An arm 505 mm long sticks out of a column and carries a camera near its end. Its root is fixed at the column's rear face. Please design the support that steadies it where it leaves the front face, 100 mm further on.

The origin is the arm's axis on that face. The arm is a 60 × 60 mm profile with 3 mm corners, and its size varies by ±0.3 mm. The column is 100 mm wide, with a 63 × 63 mm window round the arm and upright T-slots at x = ±25 for M6 nuts. About 100 mm is free above and below the axis.

The arm presses down here with 300 N. It is pushed in from the front, and is sometimes taken out by hand. The arm's height is already set at its root, so this support must adapt to it. One per stand, 100 a year.

The support has to meet an arm whose height is already fixed, so it is adjusted at assembly and not dowelled. It is a 100 × 120 × 10 mm plate with a 61 × 61 mm window. It slides up in the column's slots until the window's lower edge carries the arm, and is then screwed tight. The 1 mm of play lets the largest profile through.

Four M6 screws at (±25, ±47) lie beyond the column's window. Even at 1 kN each and a friction of 0.15 they hold 600 N, twice the load. Their heads are sunk 6.5 mm.

6061-T6 flat bar is sawn and milled, which gives the window its size and its 3 mm corners without tooling. Below the window 29.5 mm of metal remains, so stress is no concern. The window's outer edge has a 0.5 mm chamfer to lead the arm in.

The part in CadQuery (millimetres):

```python
"""Front plate. Its back lies on the column at z = 0, and y is up. The origin is the window's centre: 0.5 mm above the axis of a 60 mm arm, once the plate is pushed up."""

import cadquery as cq

ARM, ARM_R = 60, 3
COLUMN = 100
COLUMN_PITCH = 50
CLEAR = {2.5: 2.9, 3: 3.4, 4: 4.5, 5: 5.5, 6: 6.6, 8: 8.2, 12: 13.5, 14: 15.5, 16: 17.5}  # clearance holes
CBORE_D, CBORE_H = 11, 6.5  # ISO 4762 M6 heads
EDGE = 0.5  # chamfers and lead-ins
GUIDE_PLAY = 1  # a front plate is pushed up in its slots until its window carries the arm
ARM_GAP = 0.5  # between two arms, one above the other, in a taller plate; without effect here
ARM_PITCH = ARM + ARM_GAP
ARM_PLATE_T = 10
ARM_PLATE_H = 120
PLATE_SCREW_INSET = 13
STACK_H = {1: ARM, 2: ARM + ARM_PITCH}  # height over one arm, and over two; this plate takes one


def grid(dx, dy):
    """The four corners of a dx by dy pattern about the origin."""
    return [(sx * dx / 2, sy * dy / 2) for sx in (-1, 1) for sy in (-1, 1)]


def plate_screws(height):
    return grid(COLUMN_PITCH, height - 2 * PLATE_SCREW_INSET)


def arm_plate(height):
    return (
        cq.Workplane("XY")
        .box(COLUMN, height, ARM_PLATE_T, centered=(True, True, False))
        .faces(">Z")
        .edges()
        .chamfer(EDGE)
        .faces(">Z")
        .workplane(origin=(0, 0, 0))
        .pushPoints(plate_screws(height))
        .cboreHole(CLEAR[6], CBORE_D, CBORE_H)
    )


height = ARM_PLATE_H
arms = 1

window_w = ARM + GUIDE_PLAY
window_h = STACK_H[arms] + GUIDE_PLAY
window = (
    cq.Workplane("XY")
    .rect(window_w, window_h)
    .extrude(ARM_PLATE_T)
    .edges("|Z")
    .fillet(ARM_R)
)

# the window's front rim
rim = cq.selectors.BoxSelector(
    (-window_w / 2 - 1, -window_h / 2 - 1, ARM_PLATE_T - 0.1),
    (window_w / 2 + 1, window_h / 2 + 1, ARM_PLATE_T + 0.1),
    boundingbox=True,
)

result = arm_plate(height).cut(window).edges(rim).chamfer(EDGE)
```
